Needed: 6000 a year of the part that closes the rear of a servomotor's stator and carries the shaft's fixed bearing and the resolver. Millimetres from the stator joint, positive rearward; x and y from the axis.

- Stator: 192 across flats, corner reliefs with walls at 64, register 178 standing 2 proud, 3 mm pin at (88.5, 30). Four M8 × 110 screws at (85, -43) and each quarter turn, with 1 mm sealing rings, pass the 50 long stack and need 15 of thread beyond.
- Bearing 25 × 52 × 15 at 40 to 55, held both ways: 780 N across, 240 N along.
- Resolver body 52.37, from 61 to 75, turned to its zero and then held by three flat clamps with M3 screws on radius 31.
- Feedback housing at 59: bore 120, four M5 screws at (69, 32) and each quarter turn, 10 deep.
- Power connector on top at 29: flange 39 × 27 × 3, M3 screws on 30 × 18, seat 93 above the axis, spigot 18 × 5.5 with the leads inside.
- Protective earth: ring lug with an M4 screw at (24, 52), on a bare face at 47 that looks forward.
- Temperature sensor's leads: through the floor at (16, -43), in a grommet for a 10 hole in a 4 wall.
- Feedback socket: M3 screw at (49, -8), foot at 64.
- Winding heads, 82.5 in radius, reach 27, and a splice on them 30.5.
- Dust and splashes.

Two precise seats, many threads and a closed wall suit an A380 die casting that is turned from both sides, then milled and drilled.

The floor is 4 mm thick. A 62 mm hub reaches forward from it and leaves 5 mm round the 52 bearing bore. A shoulder stops the bearing at 55, and a circlip groove holds it in front. Behind the floor, a boss carries the 52.4 resolver seat. The clamps rest on heels 0.5 higher than the face under their screws, so tightening always squeezes the resolver.

The tie screws' seats lie at 110 - 1 - 50 - 15 = 44, in pockets open to the rear.

The connector's flange sits in a pocket about 2.6 deep, almost flush with the top. The wall under it is 3.6 to 4.2 thick, as its draft runs, and at least 8.2 at two ribs under the screws, so their 6.6 mm deep holes, 7.1 with the drill's point, stay blind and cannot leak. O-ring grooves lie in the stator joint and round the 3 mm high pilot for the housing.

The part in CadQuery (millimetres):

```python
"""Rear shield."""

import math
import cadquery as cq

FRAME = 192
HALF = FRAME / 2
RELIEF_AT, RELIEF_R = 64, 12  # corner reliefs for the mounting bolts: their walls from the axis, their root
SHIELD_EDGE_R = 4
FRONT_L = 46
STACK_L = 50
REAR_L = 59
STACK_AT = FRONT_L
REAR_AT = STACK_AT + STACK_L
STOCK = 0.5  # on faces that are machined
DRAFT_OUT, DRAFT_IN, DRAFT_PIN, DRAFT_LOW = 0.8, 1.3, 1.3, 3  # outer walls, rooms, core pins, low features
WALL, ROOT_R, SMALL_R, LEAD_IN = 4, 1.5, 0.8, 0.5
RIB_T, RIB_H = 3, 9
REGISTER_D, REGISTER_H = 178, 2  # the round sheets at each end of the stack; their rims are ground true to its bore
REGISTER_BORE, REGISTER_DEPTH = REGISTER_D + 0.03, REGISTER_H + 0.5  # a transition fit: it keeps the shaft square to the motor's mounting flange
SHIELD_WALL, ROOM_CORNER_R, BOSS_BLEND_R = 5.7, 3.5, 2.8  # at the joint face
PAD_R = 14  # behind each corner relief the wall swells to a pad; these and the tie screws' bosses are bored as the register
CORD_SLOT = 2.5
CORD_DEPTH = 1.6
CORD_INSET, CORD_CORNER_R = 3.3, 6  # the stack's O-rings follow the frame
TIE_AT = (85, -43)
TIE_M = 8
TIE_BOSS_R = 7
TIE_HOLE = 8.6  # a close fit on the guide rods of 8.5 that bring the stack over the magnets
TIE_SEAT_Z, TIE_SEAT_D, TIE_POCKET_D, TIE_HEAD_BOSS_R = 44, 13, 15.2, 10  # in the rear shield
DOWEL_AT, DOWEL_D, DOWEL_L, DOWEL_OUT, DOWEL_BOSS_R = (88.5, 30), 3, 12, 5, 3.3  # ISO 8752: it clocks the stack, and earths it by the bare edges of its punched hole
DOWEL_DRILLED = DOWEL_L - DOWEL_OUT  # the pin stands on the hole's floor
DIAGONALS = (45, 135, 225, 315)
REAR_BEARING = (25, 52, 15)
REAR_CLIP = dict(t=2, lug=6.7, b=4.7, hole=2.5, groove=55, gap=7.6)  # DIN 472 52 x 2
REAR_CLIP_SLOT = 2.15
BEARING_LEAD_IN = 1
LAND_D, LAND_H = 172, 0.5  # the machined face under the feedback housing
REAR_FLOOR_Z = 54.5
REAR_HUB_D, REAR_HUB_Z = 62, 33
REAR_SEAT_Z, SHOULDER_D = 55, 45  # the bearing's shoulder
REAR_BEARING_Z = REAR_SEAT_Z - REAR_BEARING[2]
RESOLVER_SEAT_Z, RESOLVER_BOSS_D, RESOLVER_BOSS_Z = 61, 59, 75
PILOT_D = 120
PILOT_T = 3
PILOT_H = 3
PILOT_PLAY = 0.12
HOUSING_RING_D = 123  # middle of the cord
PASSAGE_AT, PASSAGE_D = (16, -43), 10  # for the temperature sensor's leads, far from the phases' leads
EARTH_AT, EARTH_Z, EARTH_BOSS_R = (24, 52), 47, 4.2
EARTH_M = 4
EARTH_THREAD = 7
EARTH_DRILLED = 9
SOCKET_AT, SOCKET_Z, SOCKET_BOSS_R, SOCKET_THREAD, SOCKET_DRILLED = (49, -8), 64, 3.5, 6.5, 7.5  # the feedback socket's screw and boss
HOUSING_SCREW_AT = (69, 32)
HOUSING_M = 5
HOUSING_THREAD, HOUSING_DRILLED, HOUSING_BOSS_R = 11.5, 14, 5  # in the rear shield
POWER_AT = 125
POWER_SEAT = 93
BASE, BASE_R, BASE_T, BASE_PLAY = (39, 27), 4, 3, 0.1  # a four-screw flange, sunk flush; its pocket takes the swivel's torque
BASE_PITCHES = (30, 18)
BASE_M = 3
BASE_THREAD, BASE_DRILLED, BASE_WALL, BASE_RIB = 5.8, 6.6, 4.5, 9  # blind, in two ribs under the wall
LEAD_HOLE = 18.25
RESOLVER_D = 52.4
CLAMP_ANGLES, CLAMP_R, CLAMP_BOSS_R = (30, 150, 270), 31, 3.5
HEEL_R, HEEL_H, HEEL_L = 33.5, 0.5, 1.5  # each clamp bridges from a raised heel to the resolver, so its screw always squeezes
CLAMP_FACE_Z = RESOLVER_BOSS_Z - HEEL_H
CLAMP_M = 3
CLAMP_THREAD = 7.5
CLAMP_DRILLED = 9.5
COARSE = {3: (0.5, 2.5), 4: (0.7, 3.3), 5: (0.8, 4.2), 8: (1.25, 6.8), 12: (1.75, 10.2)}
DRILL_POINT = 140


def polar(radius, angle):
    return radius * math.cos(math.radians(angle)), radius * math.sin(math.radians(angle))


def slope(height, angle):
    return height * math.tan(math.radians(angle))


def four(point):
    """A point, and its copies a quarter turn apart."""
    x, y = point[:2]
    return [(x, y, *point[2:]), (-y, x, *point[2:]), (-x, -y, *point[2:]), (y, -x, *point[2:])]


def all_round(corners):
    """The corners of one quadrant, repeated round the axis."""
    return [four(corner)[k] for k in range(4) for corner in corners]


TIES = four(TIE_AT)
BASE_SCREWS = [(x * BASE_PITCHES[0] / 2, y * BASE_PITCHES[1] / 2) for x, y in ((1, 1), (-1, 1), (-1, -1), (1, -1))]
CLAMPS = [polar(CLAMP_R, a) for a in CLAMP_ANGLES]


def at(places, body):
    """Copies of a body, one at each place."""
    return cq.Workplane("XY").pushPoints(places).eachpoint(lambda loc: body.val().moved(loc))


def outline(corners):
    """A closed figure through (x, y) or (x, y, corner radius), anticlockwise."""
    wire = cq.Wire.makePolygon([cq.Vector(*c[:2]) for c in corners], close=True)
    for radius in sorted({c[2] for c in corners if len(c) > 2}):
        spots = [cq.Vector(*c[:2]) for c in corners if c[2:] == (radius,)]
        wire = wire.fillet2D(radius, [v for v in wire.Vertices() if any((v.Center() - s).Length < 1e-4 for s in spots)])
    return cq.Sketch().face(wire)


def section(*corners):
    """Half a section through the axis, from (radius, z) or (radius, z, corner radius)."""
    return cq.Workplane("XZ").placeSketch(outline(corners))


def drafted(figure, start, end, angle, edge=0):
    """A prism that narrows by its draft from z = start to z = end, where its edge may be rounded."""
    prism = cq.Workplane("XY").placeSketch(figure).extrude(abs(end - start), taper=angle)
    if edge:
        prism = prism.faces(">Z").edges().fillet(edge)
    if end < start:
        prism = prism.mirror("XY")
    return prism.translate((0, 0, start))


def boss(radius, floor, tip, angle=DRAFT_IN):
    """A drafted boss, given by its tip, with a fillet where it stands on the floor."""
    foot, under = radius + slope(abs(tip - floor), angle), floor - math.copysign(0.5, tip - floor)
    return section((0, under), (foot + 2 * ROOT_R, under), (foot + 2 * ROOT_R, floor), (foot, floor, ROOT_R), (radius, tip), (0, tip)).revolve()


def rib(inner, outer, floor, tip):
    """A radial rib along x, with draft and root fillets."""
    foot, under = RIB_T / 2 + slope(abs(tip - floor), DRAFT_LOW), floor - math.copysign(0.5, tip - floor)
    side = [(foot + 2 * ROOT_R, under), (foot + 2 * ROOT_R, floor), (foot, floor, ROOT_R), (RIB_T / 2, tip, 1)]
    figure = outline(side + [(-c[0], *c[1:]) for c in reversed(side)])
    return cq.Workplane("YZ").workplane(offset=inner).placeSketch(figure).extrude(outer - inner)


def core_pin(d, start, end, *edge):
    """A cored hole, d across at z = start; the edge of its floor may be rounded."""
    return section((0, start), (d / 2, start), (d / 2 - slope(abs(end - start), DRAFT_PIN), end, *edge), (0, end)).revolve()


def blind_hole(d, depth):
    """A drilled hole below z = 0."""
    return section((0, 0), (0, -depth - slope(d / 2, 90 - DRILL_POINT / 2)), (d / 2, -depth), (d / 2, 0)).revolve()


def tapped(m, thread, drilled):
    return blind_hole(COARSE[m][1], drilled).union(cq.Workplane("XY").circle(m / 2).extrude(-thread))


def ring(inner_d, outer_d, start, end):
    return cq.Workplane("XY", origin=(0, 0, start)).circle(outer_d / 2).circle(inner_d / 2).extrude(end - start)


def frame(edge_r, inset=0.0):
    """The square frame with its corner reliefs, or a line that follows it further in."""
    flat, wall = HALF - inset, RELIEF_AT - inset
    return outline(all_round([(flat, wall, edge_r), (wall, wall, RELIEF_R + inset), (wall, flat, edge_r)]))


def shield_room():
    """The room for the winding head, between the bosses of the tie screws and the dowel."""
    flat, wall = HALF - SHIELD_WALL, RELIEF_AT - SHIELD_WALL
    room = outline(all_round([(flat, wall, ROOM_CORNER_R), (wall, wall, PAD_R), (wall, flat, ROOM_CORNER_R)]))
    room = room.push(TIES).circle(TIE_BOSS_R, mode="s").reset()
    room = room.push([DOWEL_AT]).circle(DOWEL_BOSS_R, mode="s").reset()
    wire = next(iter(room.clean())).outerWire()
    return cq.Sketch().face(wire.fillet2D(BOSS_BLEND_R, [v for v in wire.Vertices() if kinked(wire, v)]))


def kinked(figure, vertex):
    """Whether two edges of a figure meet at an angle there."""
    ways = [e.tangentAt(end) for e in figure.Edges() for end in (0, 1) if (e.positionAt(end) - vertex.Center()).Length < 1e-4]
    return abs(ways[0].dot(ways[1])) < 0.999


def joint_cuts():
    """What is machined at a shield's joint face, z = 0, with the stack toward +z: face, register, O-ring groove, dowel hole."""
    r, inner = REGISTER_BORE / 2, REGISTER_D / 2 - 2
    groove = (
        cq.Workplane("XY").placeSketch(frame(CORD_CORNER_R + CORD_SLOT / 2, CORD_INSET - CORD_SLOT / 2)).extrude(-CORD_DEPTH)
        .cut(cq.Workplane("XY").placeSketch(frame(CORD_CORNER_R - CORD_SLOT / 2, CORD_INSET + CORD_SLOT / 2)).extrude(-CORD_DEPTH))
    )
    return (
        section((inner, -REGISTER_DEPTH), (r, -REGISTER_DEPTH), (r, -LEAD_IN), (r + LEAD_IN, 0), (FRAME, 0), (FRAME, 2 * STOCK), (inner, 2 * STOCK))
        .revolve()
        .union(groove)
        .union(at([DOWEL_AT], blind_hole(DOWEL_D, DOWEL_DRILLED)))
    )


def on_top(height, z):
    """A connector's place: its z points up, its y forward, toward the stator."""
    return cq.Location(cq.Plane(origin=(0, height, z), xDir=(1, 0, 0), normal=(0, 1, 0)))


def connector_seat():
    """The flange's pocket with its floor on z = 0, the hole for spigot and leads, and the blind threads."""
    return (
        cq.Workplane("XY")
        .rect(BASE[0] + 2 * BASE_PLAY, BASE[1] + 2 * BASE_PLAY)
        .extrude(BASE_T + 1)
        .edges("|Z")
        .fillet(BASE_R + BASE_PLAY)
        .union(cq.Workplane("XY").circle(LEAD_HOLE / 2).extrude(-(BASE_RIB + 1)))
        .union(at(BASE_SCREWS, tapped(BASE_M, BASE_THREAD, BASE_DRILLED)))
    )


def connector_pad(seat, floor, z):
    """A thicker wall from the floor to past the connector at z, with a rib under each pair of screws."""
    x, half, wall, crest = BASE_PITCHES[0] / 2, BASE_M + 0.5, seat - BASE_WALL, seat - BASE_RIB
    side = [(x - half - 0.5, wall, ROOT_R), (x - half, crest, 2), (x + half, crest, 2), (x + half + 1.5, HALF)]
    return drafted(outline([(-c[0], *c[1:]) for c in reversed(side)] + side), floor, z + math.copysign(BASE[1] / 2 + 1, z - floor), DRAFT_IN)


def resolver_outline():
    """The resolver's round boss with a rounded lobe for each clamp, blended at the roots."""
    r, half, reach = RESOLVER_BOSS_D / 2 + 0.7, CLAMP_BOSS_R + 0.7, CLAMP_R + HEEL_L
    root = math.sqrt((r + ROOT_R) ** 2 - (half + ROOT_R) ** 2)  # the root fillets' centres, along the lobe
    turn = math.degrees(math.atan2(half + ROOT_R, root))
    pitch = 360 / len(CLAMP_ANGLES)

    def spot(x, y, angle):
        return polar(math.hypot(x, y), angle + math.degrees(math.atan2(y, x)))

    figure = cq.Workplane("XY").moveTo(*spot(root, -half, CLAMP_ANGLES[0]))
    for a in CLAMP_ANGLES:
        figure = (
            figure.lineTo(*spot(reach, -half, a))
            .tangentArcPoint(spot(reach, half, a), relative=False)
            .lineTo(*spot(root, half, a))
            .tangentArcPoint(polar(r, a + turn), relative=False)
            .tangentArcPoint(polar(r, a + pitch - turn), relative=False)
            .tangentArcPoint(spot(root, -half, a + pitch), relative=False)
        )
    return cq.Sketch().face(figure.close().val())


def rear_casting():
    back, land, crown = REAR_L - LAND_H, REAR_L + STOCK, RESOLVER_BOSS_Z + STOCK
    bore, pilot = REAR_BEARING[1] - 0.6, PILOT_D / 2

    room = drafted(shield_room(), -STOCK, REAR_FLOOR_Z, DRAFT_IN, ROOT_R)
    room = room.cut(boss(REAR_HUB_D / 2, REAR_FLOOR_Z, REAR_HUB_Z, DRAFT_LOW))
    for places, radius, z in ((TIES, TIE_HEAD_BOSS_R, TIE_SEAT_Z - WALL), (four(HOUSING_SCREW_AT), HOUSING_BOSS_R, REAR_L - HOUSING_DRILLED - WALL), ([EARTH_AT], EARTH_BOSS_R, EARTH_Z - STOCK)):
        room = room.cut(at(places, boss(radius, REAR_FLOOR_Z, z, DRAFT_LOW)))
    for angle in DIAGONALS:
        room = room.cut(rib(REAR_HUB_D / 2, REGISTER_D / 2 + 1, REAR_FLOOR_Z, REAR_FLOOR_Z - RIB_H).rotate((0, 0, 0), (0, 0, 1), angle))
    room = room.cut(connector_pad(POWER_SEAT, REAR_FLOOR_Z, POWER_AT - REAR_AT))

    casting = drafted(frame(SHIELD_EDGE_R), -STOCK, back, DRAFT_OUT, ROOT_R).cut(room)
    # Land and pilot for the feedback housing, bosses for the resolver and its socket
    casting = casting.union(
        section((pilot - 2 * PILOT_T, back - 1), (LAND_D / 2, back - 1), (LAND_D / 2, land), (pilot + STOCK + 0.2, land, SMALL_R), (pilot + STOCK, land + PILOT_H), (pilot - PILOT_T, land + PILOT_H),
                (pilot - PILOT_T - 0.3, back, SMALL_R), (pilot - 2 * PILOT_T, back)).revolve()
    )
    casting = casting.union(drafted(resolver_outline(), back, crown, 2.3))
    casting = casting.union(at([SOCKET_AT], boss(SOCKET_BOSS_R, back, SOCKET_Z, DRAFT_LOW)))
    for pin in (core_pin(bore, REAR_HUB_Z, REAR_SEAT_Z - STOCK, SMALL_R), core_pin(SHOULDER_D + 0.2, REAR_SEAT_Z - STOCK, REAR_L), core_pin(SHOULDER_D + 0.2, RESOLVER_SEAT_Z + STOCK, REAR_L - 3),
                core_pin(RESOLVER_D - 0.6, crown, RESOLVER_SEAT_Z + STOCK, SMALL_R)):
        casting = casting.cut(pin)
    for pin in (core_pin(TIE_POCKET_D, land, TIE_SEAT_Z + STOCK, SMALL_R), core_pin(TIE_M, TIE_SEAT_Z + STOCK, TIE_SEAT_Z / 2), core_pin(TIE_M, -STOCK, TIE_SEAT_Z / 2)):
        casting = casting.cut(at(TIES, pin))
    casting = casting.cut(at(four(HOUSING_SCREW_AT), core_pin(COARSE[HOUSING_M][1] - STOCK, land, land - HOUSING_THREAD)))
    return casting.cut(cq.Workplane("XY", origin=(*PASSAGE_AT, REAR_FLOOR_Z)).circle(PASSAGE_D / 2).extrude(back - REAR_FLOOR_Z))


seat, pilot, pilot_top = REAR_BEARING[1] / 2, (PILOT_D - PILOT_PLAY) / 2, REAR_L + PILOT_H
shield = rear_casting().cut(joint_cuts().mirror("XY"))
# Bearing seat and circlip groove
shield = shield.cut(
    section((0, REAR_HUB_Z), (seat + BEARING_LEAD_IN, REAR_HUB_Z), (seat, REAR_HUB_Z + BEARING_LEAD_IN), (seat, REAR_SEAT_Z), (0, REAR_SEAT_Z)).revolve()
)
shield = shield.cut(ring(seat, REAR_CLIP["groove"], REAR_BEARING_Z - REAR_CLIP_SLOT, REAR_BEARING_Z))
# Resolver seat, the face of its boss, and the clamps' heels
shield = shield.cut(
    section((0, RESOLVER_SEAT_Z), (RESOLVER_D / 2, RESOLVER_SEAT_Z), (RESOLVER_D / 2, CLAMP_FACE_Z - LEAD_IN), (RESOLVER_D / 2 + LEAD_IN, CLAMP_FACE_Z), (HEEL_R - HEEL_H, CLAMP_FACE_Z),
            (HEEL_R, RESOLVER_BOSS_Z), (pilot, RESOLVER_BOSS_Z), (pilot, RESOLVER_BOSS_Z + 1), (0, RESOLVER_BOSS_Z + 1)).revolve()
)
# The tie screws' holes, and the spot faces for their sealing rings
shield = shield.cut(cq.Workplane("XY", origin=(0, 0, TIE_SEAT_Z)).pushPoints(TIES).circle(TIE_HOLE / 2).extrude(-REAR_L))
shield = shield.cut(cq.Workplane("XY", origin=(0, 0, TIE_SEAT_Z)).pushPoints(TIES).circle(TIE_SEAT_D / 2).extrude(2 * STOCK))
# Land, pilot and O-ring groove
shield = shield.cut(
    section((pilot, REAR_L), (HALF, REAR_L), (HALF, pilot_top + 1), (pilot - 2 * PILOT_T, pilot_top + 1), (pilot - 2 * PILOT_T, pilot_top),
            (pilot - LEAD_IN, pilot_top), (pilot, pilot_top - LEAD_IN)).revolve()
)
shield = shield.cut(ring(HOUSING_RING_D - CORD_SLOT, HOUSING_RING_D + CORD_SLOT, REAR_L - CORD_DEPTH, REAR_L))
shield = shield.cut(at([(x, y, REAR_L) for x, y in four(HOUSING_SCREW_AT)], tapped(HOUSING_M, HOUSING_THREAD, HOUSING_DRILLED)))
shield = shield.cut(at([(x, y, CLAMP_FACE_Z) for x, y in CLAMPS], tapped(CLAMP_M, CLAMP_THREAD, CLAMP_DRILLED)))
shield = shield.cut(at([(*SOCKET_AT, SOCKET_Z)], tapped(CLAMP_M, SOCKET_THREAD, SOCKET_DRILLED)))
shield = shield.cut(cq.Workplane("XY", origin=(*EARTH_AT, EARTH_Z)).circle(EARTH_BOSS_R + 2).extrude(-1))  # bare spot face for the earth lug
shield = shield.cut(at([(*EARTH_AT, EARTH_Z)], tapped(EARTH_M, EARTH_THREAD, EARTH_DRILLED).mirror("XY")))
shield = shield.cut(cq.Workplane(obj=connector_seat().val().moved(on_top(POWER_SEAT, POWER_AT - REAR_AT))))

result = shield
```
